This is the rear half of a palm-size toy robot's body, split at y = 0. In mm: x from the middle, y rearward, z from the floor.

- Neck journal: 11 across, vertical at x 0, leaving the top at z 46.6. Under the wall it carries an O-ring of 1.5 cord and, from z 43.1 to 44.2, lugs that ribs at x ±7.5 must stop after 30° either way.
- Shoulder journals: 6 across, on axes through x ±17.7, z 41.7 that rise outward 17°. Each carries an O-ring of 1.2 cord inside the wall.
- Front half: screw posts 3.6 across at x ±14, z 32.5 (tips at y 0.8) and x ±7.4, z 18.2 (tips at y -6.7).
- Three LR44 cells in a row across at z 28, a sprung contact at each end.
- Board 22 × 18 × 0.8, underside at z 35.9; its switch lever points back at z 38.9.
- Gearbox: 20.6 wide, back at y 14.2, with a tongue at z 8.5 that stands out 0.9 more for this half to hold. Wheels 13.4 across turn beside it about y 8, z 6.7.
- Legs swing about y 2.7, z 21.6; each bearing floor spans x 19.4 to 20.6.
- Cell door: 1.6 thick, 20.8 wide, z 21.5 to 34, with a tongue 8.2 wide down to z 15.2, two hooks on top, M2 screw and nut at z 18.2. A nylon keeper, 4 across and 0.5 thick, lies under the door and holds the screw captive.

Children's indoor use; 200,000 a year.

The half carries nearly everything, so I want one moulding with most features open to front or rear. ABS with 1.2 mm walls, pulled backward, gives cell bay, door recess and screw wells in one stroke. Only the hip posts need slides.

The bay is 19.5 mm wide. Three cells take 16.2 and leave 3.3 for the two contacts. The door lies sunk in a raised frame, which gives fingers no edge to lift. Its nut goes in from the inside, behind 2 mm of wall, so tightening pulls it against solid plastic.

Each hip post is 5.2 mm thick and steps down to a 3.5 mm pin at x 19.25. It ends at 20.75, so a tight screw still leaves the leg's floor 0.15 mm free on each side. Ribs tie the posts to the screw wells and the bay.

Neck and shoulder bores are 0.25 mm over their journals, with ramps at the seam that lead the wall in beside the friction rings.

The part in FreeCAD (millimetres):

```python
"""Torso back."""

import math
import FreeCAD as App
import Part
from FreeCAD import Vector

WALL = 1.2
RIB = 1
PLAY = 0.1
ON_PLASTIC = 0.25
TIGHT = 0.04
NECK_CORD = 1.5
SHOULDER_CORD = 1.2
RAMP_H, RAMP_L = 0.4, 1.4  # leads the torso's wall in beside each ring
DRAFT = 1  # degrees
LEAN = math.tan(math.radians(DRAFT))
SIDES = (1, -1)  # the robot's left, then its right
SCREW_D = 1.7
PILOT_D, PILOT_DEPTH, POST_D = 1.35, 7, 3.6
WELL_D, WELL_BORE, WELL_SOCKET, WELL_SEAT = 6, 4.1, 0.8, 1.8
BOARD_PLAY = 0.3  # round a board in its slots
NECK_D = 11
NECK_FOOT = 43.1
NECK_STOP = 7.5
NECK_STOP_T = 1.6
TORSO = [(1, 17.6, 16.6, 3.2), (10, 17.9, 16.2, 2.85), (19, 18.2, 15.6, 2.6), (27, 18.5, 14.9, 2.45),
         (33, 18.6, 14, 2.4), (38, 18, 13.1, 2.4), (43, 16.7, 11.9, 2.4), (48, 14.6, 10.4, 2.4)]
TORSO_TOP, TORSO_FOOT, TORSO_EDGE = 46.6, 3, 1.4
BELLY = [(0, 7.7, 16.3, 13.1, 9.4), (13, 9.7, 14.8, 13.1, 9.8), (23.8, 10.4, 13.6, 13.1, 9.6)]
RIBCAGE = [BELLY[-1], (27, 13.8, 11.2, 16.1, 7.4), (30, 16.8, 8, 18.3, 4), (33, 19, 6, 19.8, 2)]
SCOOP = [(10.9, 50), (10.9, 40.6), (11.6, 39.5), (22, 35.6), (22, 50)]  # the sunk field round each shoulder
SCOOP_DEPTH, SCOOP_EDGE = 0.6, 2.4
ARCH_GAP, ARCH_KNEE, ARCH_Z = 0.2, 11, 14.3  # opening for gearbox and wheels
APRON_X = 8.2  # half the width of the back, behind the gearbox
TORSO_SCREWS = [(14, 0, 32.5), (7.4, -7.5, 18.2)]
CLAW_X, CLAW_H = 4, 6  # ribs that take the gearbox's tongues
BAY_Z, BAY_FLOOR, BAY_L, BAY_H, BAY_DRAFT = 28, 4.2, 19.5, 11.9, 0.6
LIP_X, LIP_GAP, LIP_GROOVE = 8.3, 6.4, 0.3  # lips hold each contact's edges, and keep the cells from flattening it
DOOR_Y, DOOR_T, DOOR_W, DOOR_FOOT, DOOR_TOP = 16.1, 1.6, 20.8, 21.5, 34
DOOR_SCREW_Z = 18.2
DOOR_TONGUE = 8.2
DOOR_END = 3
HOOK_X, HOOK_W, HOOK_L = 4.5, 3, 1.1
PACK_W, PACK_FOOT, PACK_TOP = 23.2, 20.1, 36.5
DOOR_SCREW_D = 2
KEEPER_D = 4
KEEPER_T = 0.5
NUT_AF, NUT_T, NUT_DEPTH, NUT_BOSS_D = 4, 1.6, 2.6, 6.4  # ISO 4032 M2; NUT_DEPTH counts from the door's seat, and the keeper's pocket takes 0.6 of it
CONTACT_W = 8
TAG_W = 3
BOARD_W, BOARD_L, BOARD_T, BOARD_CORNER = 22, 18, 0.8, 2
BOARD_Y, BOARD_Z = 1.5, 35.9
SWITCH_Y = 8.1
SWITCH_W = 4.4
SWITCH_LEVER, SWITCH_TRAVEL = (2, 4, 1.5), 2
SHOULDER_X, SHOULDER_Z, SHOULDER_TILT = 17.7, 41.7, 17
SHOULDER_FACE = -1.9
BOSS_D = 8
JOURNAL_D = 6
HIP_Y = 2.7
HIP_Z = 21.6
HIP_FLOOR = 20.6
HIP_ROOT_D = 5.2
HIP_PIN_D = 3.5
HIP_FLOAT = 0.15
BOX_X = 10.3
BOX_FRONT = 13
BOX_BACK = 14.2
TONGUE_Z, TONGUE_L = 8.5, 0.9


def plane(origin, x_dir, z_dir):
    return App.Placement(origin, App.Rotation(x_dir, z_dir.cross(x_dir), z_dir, "ZXY"))


def placed(at, shape):
    return shape.transformed(at.toMatrix())


def joined(shapes):
    return shapes[0].fuse(shapes[1:]).removeSplitter()


def across(points, reach):
    """A prism drawn in y and z that reaches so far to both sides."""
    corners = [Vector(-reach, y, z) for y, z in points]
    return Part.Face(Part.makePolygon(corners + corners[:1])).extrude(Vector(2 * reach, 0, 0))


def facing(y):
    """A plane square to Y that looks forward; profiles on it are drawn in x and z."""
    return App.Placement(Vector(0, y, 0), App.Rotation(Vector(1, 0, 0), 90))


def along_x(x, y, z, way=1):
    """The place of a round piece whose axis runs across the robot."""
    return plane(Vector(x, y, z), Vector(0, 1, 0), Vector(way, 0, 0))


def shoulder(side, out):
    """Z runs out along the shoulder axis, X hangs down."""
    c, s = math.cos(math.radians(SHOULDER_TILT)), math.sin(math.radians(SHOULDER_TILT))
    axis = Vector(side * c, 0, s)
    return plane(Vector(side * SHOULDER_X, 0, SHOULDER_Z) + axis * out, Vector(side * s, 0, -c), axis)


def polar(r, angle):
    return r * math.cos(math.radians(angle)), r * math.sin(math.radians(angle))


def both(shape):
    """A left-hand shape and its right-hand twin."""
    return [shape, shape.mirror(Vector(0, 0, 0), Vector(1, 0, 0))]


def to_back(shape):
    """A shape drawn as the front, mirrored to the back."""
    return shape.mirror(Vector(0, 0, 0), Vector(0, 1, 0))


def rectangle(x, y, wide, high, r=0):
    """The corners of a rectangle centred on x, y."""
    w, h = wide / 2, high / 2
    return [(x - w, y - h, r), (x + w, y - h, r), (x + w, y + h, r), (x - w, y + h, r)]


def outline(corners, grow=0.0):
    """A closed wire round counterclockwise corners (x, y, radius), moved outward by grow."""
    points = [Vector(x, y, 0) for x, y, _ in corners]
    stops = []
    for k, (_, _, r) in enumerate(corners):
        a = (points[k] - points[k - 1]).normalize()
        b = (points[(k + 1) % len(points)] - points[k]).normalize()
        turn = a.x * b.y - a.y * b.x
        half = abs(turn) / (1 + a.dot(b))  # tangent of half the turn
        corner = points[k] + (a - b) * (grow / turn)
        if r:
            r += grow if turn > 0 else -grow
            middle = corner + (b - a).normalize() * (r * (math.sqrt(1 + half ** 2) - 1))
            stops.append((corner - a * (r * half), middle, corner + b * (r * half)))
        else:
            stops.append((corner, None, corner))
    edges = []
    for k, (start, middle, end) in enumerate(stops):
        edges.append(Part.makeLine(stops[k - 1][2], start))
        if middle is not None:
            edges.append(Part.Arc(start, middle, end).toShape())
    return Part.Wire(edges)


def drafted(corners, length, draft=DRAFT, grow=0.0):
    """A prism on Z that widens by the draft as it runs from z = 0 to length."""
    wider = grow + abs(length) * math.tan(math.radians(draft))
    end = outline(corners, wider).translated(Vector(0, 0, length))
    return Part.makeLoft([outline(corners, grow), end], True, True)


def taper(d, start, end):
    """A drafted round on Z: d across at start, wider toward end."""
    return Part.makeCone(d / 2, d / 2 + 0.6 * LEAN * (end - start), end - start, Vector(0, 0, start))


def lead_in(d, z, size):
    """The chamfer at the mouth z of a bore that runs up Z."""
    return Part.makeCone(d / 2 + size, d / 2 - 0.05, size + 0.05, Vector(0, 0, z))


TORSO_JOINTS = [App.Placement(Vector(s * x, y, z), App.Rotation(Vector(1, 0, 0), -90))
                for x, y, z in TORSO_SCREWS for s in SIDES]


def pilots(joints, depth=PILOT_DEPTH):
    pilot = joined([
        Part.makeCone(PILOT_D / 2 - 0.6 * LEAN * depth, PILOT_D / 2, depth, Vector(0, 0, WELL_SOCKET - depth)),
        Part.makeCone(PILOT_D / 2, SCREW_D / 2, 0.3, Vector(0, 0, WELL_SOCKET - 0.3)),
    ])
    return [placed(at, pilot) for at in joints]


def wells(joints, length):
    return [placed(at, taper(WELL_D, 0, length)) for at in joints]


def counterbores(joints):
    return [placed(at, taper(WELL_BORE, WELL_SEAT, 30)) for at in joints]


def well_holes(joints):
    hole = joined([
        Part.makeCone(POST_D / 2 + 2 * PLAY, POST_D / 2 + PLAY, WELL_SOCKET),
        Part.makeCylinder(SCREW_D / 2 + PLAY, WELL_SEAT + 1),
    ])
    return [placed(at, hole) for at in joints]


def rounded(angle, full):
    """A point of the unit superellipse."""
    c, s = polar(1, angle)
    size = (abs(c) ** full + abs(s) ** full) ** (1 / full)
    return c / size, s / size


def oval(z, a, b, full):
    points = [Vector(a * u, b * v, z) for u, v in (rounded(90 + 15 * k, full) for k in range(24))]
    curve = Part.BSplineCurve()
    curve.interpolate(Points=points, PeriodicFlag=True, Parameters=[float(k) for k in range(25)])
    return Part.Wire([curve.toShape()])


def barrel(sunk=0.0, edge=TORSO_EDGE):
    """The front half of the torso before it is carved, or a smaller body that far inside it."""
    body = Part.makeLoft([oval(z, a - sunk, b - sunk, full) for z, a, b, full in TORSO], True, False, False, 8)
    top = TORSO_TOP - sunk
    body = body.common(across([(0, -5), (0, top), (-30, top - 30 * LEAN), (-30, -5)], 40)).Solids[0]
    face = max(body.Faces, key=lambda f: f.CenterOfMass.z)
    return body.makeFillet(edge - 0.7 * sunk, [e for e in face.Edges if not isinstance(e.Curve, Part.Line)])


def leg_room(rows, sunk, ruled):
    """What is carved from the torso's left side for the leg."""
    wires = []
    for z, x0, y0, x1, y1 in rows:
        z += 0.5 * sunk
        crease, edge = Vector(x0 - 1.15 * sunk, -y0 + 0.4 * sunk, z), Vector(x1 - 1.05 * sunk, -y1 + 0.5 * sunk, z)
        front = edge + (crease - edge) * ((20 + edge.y) / (edge.y - crease.y))
        back = Vector(edge.x + 1.5 * LEAN * (2 - edge.y), 2, z)
        wires.append(Part.makePolygon([front, edge, back, Vector(30, 2, z), Vector(30, -20, z), front]))
    return Part.makeLoft(wires, True, ruled, False, 8)


def torso_body(sunk=0.0):
    """The front half of the torso's skin, or a smaller body that far inside it."""
    flats = []  # the faces that the shoulder bosses turn on
    for s in SIDES:
        tilt = App.Placement(Vector(s * SHOULDER_X, SHOULDER_Z, 0), App.Rotation(Vector(0, 0, 1), s * SHOULDER_TILT))
        corners = rectangle(s * (SHOULDER_FACE - sunk + 5), -BOSS_D / 2 - 0.2 - sunk + 10, 10, 20)
        flats.append(placed(facing(1) * tilt, drafted(corners, 20)))
    part = barrel(sunk)
    part = part.cut(both(leg_room(BELLY, sunk, True)))
    part = part.cut(both(leg_room(RIBCAGE, sunk, False)))
    return part.cut(flats)


def fittings_room():
    """Where the front half's posts and ribs may stand: inside its wall, and on across the seam."""
    return joined([torso_body(0.75 * WALL), Part.makeBox(60, 10, 60, Vector(-30, 0, 0))])


def scoop(sunk=0.0):
    part = placed(facing(1), drafted([(x - sunk, z - sunk, 0) for x, z in SCOOP], 20))
    return part.cut(barrel(SCOOP_DEPTH + sunk, SCOOP_EDGE))


def arch(reach):
    """The opening in the front half for the wheels, and for a gearbox that reaches so far from the seam."""
    y = reach + ARCH_GAP
    return across([(-y, -40), (y, -40), (y, ARCH_Z + 2 * y * LEAN), (-BOX_FRONT - ARCH_GAP, ARCH_Z), (-y, ARCH_KNEE)], 60)


def board_outline(grow=0.0):
    x, y = BOARD_W / 2 + grow, BOARD_L / 2 + grow
    return [(-x, -y), (x, -y), (x, y - BOARD_CORNER), (x - BOARD_CORNER, y), (BOARD_CORNER - x, y), (-x, y - BOARD_CORNER)]


def board_room():
    points = [Vector(x, BOARD_Y + y, BOARD_Z - PLAY) for x, y in board_outline(BOARD_PLAY / 2)]
    return Part.Face(Part.makePolygon(points + points[:1])).extrude(Vector(0, 0, BOARD_T + 2 * PLAY))


def ribs(y, way, *boxes):
    """Ribs (x, z, wide, high) on both sides that run from their tips at y to the front (way -1) or back wall."""
    return [placed(facing(y), drafted(rectangle(s * x, z, wide, high), -way * (18 - way * y), 0.6 * DRAFT))
            for x, z, wide, high in boxes for s in SIDES]


def ring_seat(d, cord):
    """The bore for a journal through a wall that stands on z = 0. Its edge and the seam are ramped toward the O-ring under it."""
    bore = d + ON_PLASTIC
    return joined([
        Part.makeCylinder(bore / 2, 5 * WALL, Vector(0, 0, -2.5 * WALL)),
        lead_in(bore, -PLAY, RAMP_H + PLAY),
        across([(-RAMP_L, -0.05), (RAMP_L, -0.05), (0, RAMP_H)], d / 2 + cord),
    ])


def torso_shell():
    room = torso_body(WALL).cut(both(scoop(WALL)))
    shell = torso_body().cut(both(scoop())).cut(room)
    foot = [(y, TORSO_FOOT - LEAN * (y + BOX_FRONT)) for y in (-30, 5)]
    shell = shell.common(across(foot + [(5, 60), (-30, 60)], 40))
    shell = shell.cut(ring_seat(NECK_D, NECK_CORD).translated(Vector(0, 0, TORSO_TOP - WALL)))
    return shell.cut([placed(shoulder(s, SHOULDER_FACE - WALL), ring_seat(JOURNAL_D, SHOULDER_CORD)) for s in SIDES])


def torso_half(reach):
    """What front and back have in common, drawn as the front; the gearbox reaches so far into it."""
    # ceilings over the wheels, claws for the gearbox, and the neck's stops
    inside = joined(
        ribs(0, -1, (BOX_X + 3.3, ARCH_Z + 0.5, 6, 1.5))
        + ribs(-reach - PLAY / 2, -1, (CLAW_X, TONGUE_Z, RIB, CLAW_H))
        + ribs(-2, -1, (NECK_STOP + NECK_STOP_T / 2 + 0.05, NECK_FOOT + 1.5, NECK_STOP_T, 3))
    ).common(torso_body(0.75 * WALL))
    half = joined([torso_shell(), inside]).cut(arch(reach))
    wide, deep, high = 2 * CLAW_X + 3, 2 * (TONGUE_L + PLAY), WALL + PLAY
    return half.cut(Part.makeBox(wide, deep, high, Vector(-wide / 2, -reach - deep / 2, TONGUE_Z - high / 2)))


def bay(grow=0.0):
    if grow:
        corners = rectangle(0, BAY_Z, BAY_L + 2.4 * grow, BAY_H + 2.2 * grow, 1.5 * grow)
    else:
        end, groove = BAY_L / 2, (CONTACT_W + 1.5 * PLAY) / 2
        quarter = [(end, groove, 0), (end - LIP_GROOVE, groove, 0), (end - LIP_GROOVE, LIP_GAP / 2, 0),
                   (LIP_X, LIP_GAP / 2, 0), (LIP_X, BAY_H / 2, 0.5)]
        upper = quarter + [(-x, z, r) for x, z, r in reversed(quarter)]
        corners = [(x, BAY_Z + z, r) for x, z, r in upper + [(-x, -z, r) for x, z, r in upper]]
    return placed(facing(BAY_FLOOR - grow), drafted(corners, BAY_FLOOR - DOOR_Y - 2 * WALL, BAY_DRAFT))


def hook_slots():
    """Ways for the door's hooks, open to the inside of the torso."""
    slots = []
    for s in SIDES:
        corners = rectangle(s * HOOK_X, DOOR_TOP + HOOK_L + 0.2 - 1.5, HOOK_W + 2 * PLAY, 3)
        slot = drafted(corners, DOOR_Y - BAY_FLOOR + RIB + 1, 0.6 * DRAFT)
        slots.append(placed(facing(DOOR_Y + 1.5 * PLAY), slot).cut(bay()))
    return slots


def door_outline():
    """About the door's screw, with Y toward its hooks."""
    foot, top = DOOR_FOOT - DOOR_SCREW_Z, DOOR_TOP - DOOR_SCREW_Z
    w, t = DOOR_W / 2, DOOR_TONGUE / 2
    return [(-t, -DOOR_END, 2.5), (t, -DOOR_END, 2.5), (t, foot, 1.2), (w, foot, 0.6),
            (w, top, 0.6), (-w, top, 0.6), (-w, foot, 0.6), (-t, foot, 1.2)]


def door_recess():
    """The door lies sunk in a frame all round; under it is a pocket for the screw's keeper."""
    recess = joined([
        drafted(door_outline(), 2 * DOOR_T, DRAFT, PLAY),
        Part.makeCylinder(KEEPER_D / 2 + 2 * PLAY, KEEPER_T + PLAY, Vector(0, 0, -KEEPER_T - PLAY)),
        Part.makeCylinder(DOOR_SCREW_D / 2 + 2 * PLAY, NUT_DEPTH, Vector(0, 0, -NUT_DEPTH)),
    ])
    return placed(DOOR, recess)


DOOR = plane(Vector(0, DOOR_Y, DOOR_SCREW_Z), Vector(-1, 0, 0), Vector(0, 1, 0))

x, _, z = TORSO_SCREWS[0]
inside = wells(TORSO_JOINTS, 26)
inside += ribs(0, 1, (x + 3, z, 3, 3.6)) + ribs(BAY_FLOOR, 1, (x - 3, z, 1.4, 3))
inside.append(bay(RIB))
inside += ribs(BOARD_Y + BOARD_L / 2 - BOARD_CORNER - 1.6, 1, (BOARD_W / 2, BOARD_Z - 0.3, 2.4, 4.4))
inside += ribs(0, 1, *[(BELLY[-1][3] - 1.6, HIP_Z + up, 2.8, RIB) for up in (-2.8, 1.8)])  # tie the hip posts to well and bay
inside.append(placed(DOOR, taper(NUT_BOSS_D, -NUT_DEPTH - NUT_T, 1)))
inside = joined(inside).common(to_back(fittings_room()))

# the raised frame of the door
w, t = PACK_W / 2, DOOR_TONGUE / 2 + WALL + PLAY
end = DOOR_SCREW_Z - DOOR_END - WALL - PLAY
pack = drafted([(-t, end, 3.8), (t, end, 3.8), (t, PACK_FOOT, 0), (w, PACK_FOOT, 1.5),
                (w, PACK_TOP, 1.5), (-w, PACK_TOP, 1.5), (-w, PACK_FOOT, 1.5), (-t, PACK_FOOT, 0)], 8)
pack = placed(facing(DOOR_Y + DOOR_T), pack).cut(to_back(torso_body(WALL / 2)))

root, step, end = BELLY[-1][3] - WALL / 2, HIP_FLOOR - WALL - HIP_FLOAT, HIP_FLOOR + HIP_FLOAT
points = [Vector(r, 0, h) for r, h in [
    (0, root), (HIP_ROOT_D / 2, root), (HIP_ROOT_D / 2 - 0.08, step), (HIP_PIN_D / 2 + 0.03, step),
    (HIP_PIN_D / 2, end - 0.3), (HIP_PIN_D / 2 - 0.25, end), (0, end)]]
hip = Part.Face(Part.makePolygon(points + points[:1])).revolve(Vector(0, 0, 0), Vector(0, 0, 1), 360)
hip = hip.cut(pilots([App.Placement(Vector(0, 0, end - WELL_SOCKET), App.Rotation())]))

back = joined([to_back(torso_half(BOX_BACK)), inside, pack] + [placed(along_x(0, HIP_Y, HIP_Z, s), hip) for s in SIDES])
back = back.cut([bay(), *counterbores(TORSO_JOINTS), board_room()])
back = back.cut([*hook_slots(), *well_holes(TORSO_JOINTS)])
back = back.cut(door_recess())
back = back.cut(both(Part.makeBox(5, 5, ARCH_KNEE, Vector(APRON_X, BOX_FRONT, 0))))

# windows for the contacts' tags
window = Part.makeBox(RIB, 2, TAG_W + PLAY, Vector(BAY_L / 2 - RIB, BAY_FLOOR - 2, BAY_Z - (TAG_W + PLAY) / 2))
back = back.cut(both(window))

# the nut goes in from the inside
nut_r = (NUT_AF - TIGHT) / 2 / math.cos(math.radians(30))
points = [Vector(*polar(nut_r, 60 * k), -NUT_DEPTH) for k in range(6)]
nut = Part.Face(Part.makePolygon(points + points[:1])).extrude(Vector(0, 0, -NUT_T - PLAY))
back = back.cut(placed(DOOR, nut))

corners = rectangle(0, BOARD_Z + BOARD_T + SWITCH_W / 2, SWITCH_LEVER[0] + SWITCH_TRAVEL + 1, SWITCH_LEVER[2] + 1, 0.5)
switch = Part.Face(outline(corners)).extrude(Vector(0, 0, -7))
back = back.cut(placed(facing(SWITCH_Y), switch))

result = back.removeSplitter()
Part.show(result)
```
